A shredder may run only on its bin. A rib on the bin pushes this part, which works a safety switch inside the head.

Datum: the floor of a notch in the housing; plus is outward, toward the bin.
- Notch: 4.6 mm wide at the floor, 4.9 mm at +17.5, then flared to 12 mm at +21.
- Guide hole: 3.3 mm, from 0 to -8, centred across the notch and 4 mm from its closed end.
- Switch lever: waits at -10.8 and must be pushed in by 3.5 mm, never by more than 4 mm.
- Rib: 4 mm thick. It covers the hole's axis and all beyond, away from the closed end, and stops at +10.5.
- Return spring round the stem: 4.2 mm outside, 3.5 mm inside, 11 mm long at rest, 1.3 to 2.6 N.
- The part must stay in when the head is lifted, and must not turn. It runs dry, among paper dust.
- 100,000 a year.

It slides dry, with a light spring to return it, so I mould it in acetal.

A 3 mm stem runs in the guide with 0.3 mm of play and ends at -10.8, at the lever. Its head spans +11 to +14, so the rib pushes it in by 3.5 mm. The underside leaves the spring its 11 mm.

The head is 4 mm wide, which stops it turning in the notch. It is 9 mm long and reaches 6 mm from the axis toward the open end, to meet the rib. There a leg runs down beside the spring to +4. It lands on the floor after 4 mm, which protects the switch and keeps the spring at 7 mm or more.

A groove of 2.3 mm diameter, just past the guide's inner end, takes a small clip that holds the part in.

The mould parts along the stem's length, so the groove, head and leg all form without slides.

CAD program (FreeCAD, mm):

```python
"""Plunger. The notch's floor, the brief's datum, is at z = 70, and +z is outward.
The stem's axis is x = y = 0, and +y is toward the notch's open end."""

import math
import FreeCAD as App
import Part
from FreeCAD import Vector

KEY_W = 4.6
KEY_FLOOR = 70
PLUNGER_Y, PLUNGER_D, PLUNGER_TRAVEL, GUIDE_Z, HEAD_Z, HEAD_H = 85, 3, 4, 62, 81, 3
BIN_SWITCH = (6.4, 20, 10, 20, 13)  # thickness, length, height, lever, its angle at rest
BIN_HINGE = (69, 55)
PLUNGER_TIP = BIN_HINGE[1] + (PLUNGER_Y + PLUNGER_D / 2 - BIN_HINGE[0]) * math.tan(math.radians(BIN_SWITCH[4])) + 0.2

stop = KEY_FLOOR + PLUNGER_TRAVEL
tip = Part.makeCylinder(PLUNGER_D / 2, GUIDE_Z - 0.7 - PLUNGER_TIP, Vector(0, 0, PLUNGER_TIP))
neck = Part.makeCylinder(2.3 / 2, 0.7, Vector(0, 0, GUIDE_Z - 0.7))
stem = Part.makeCylinder(PLUNGER_D / 2, HEAD_Z - GUIDE_Z, Vector(0, 0, GUIDE_Z))

head_w = KEY_W - 0.6
profile = [(-3, HEAD_Z), (3.5, HEAD_Z), (3.5, stop), (6, stop), (6, HEAD_Z + HEAD_H), (-3, HEAD_Z + HEAD_H)]
points = [Vector(-head_w / 2, y, z) for y, z in profile]
head = Part.Face(Part.makePolygon(points + points[:1])).extrude(Vector(head_w, 0, 0))

result = tip.multiFuse([neck, stem, head]).removeSplitter()
Part.show(result)
```
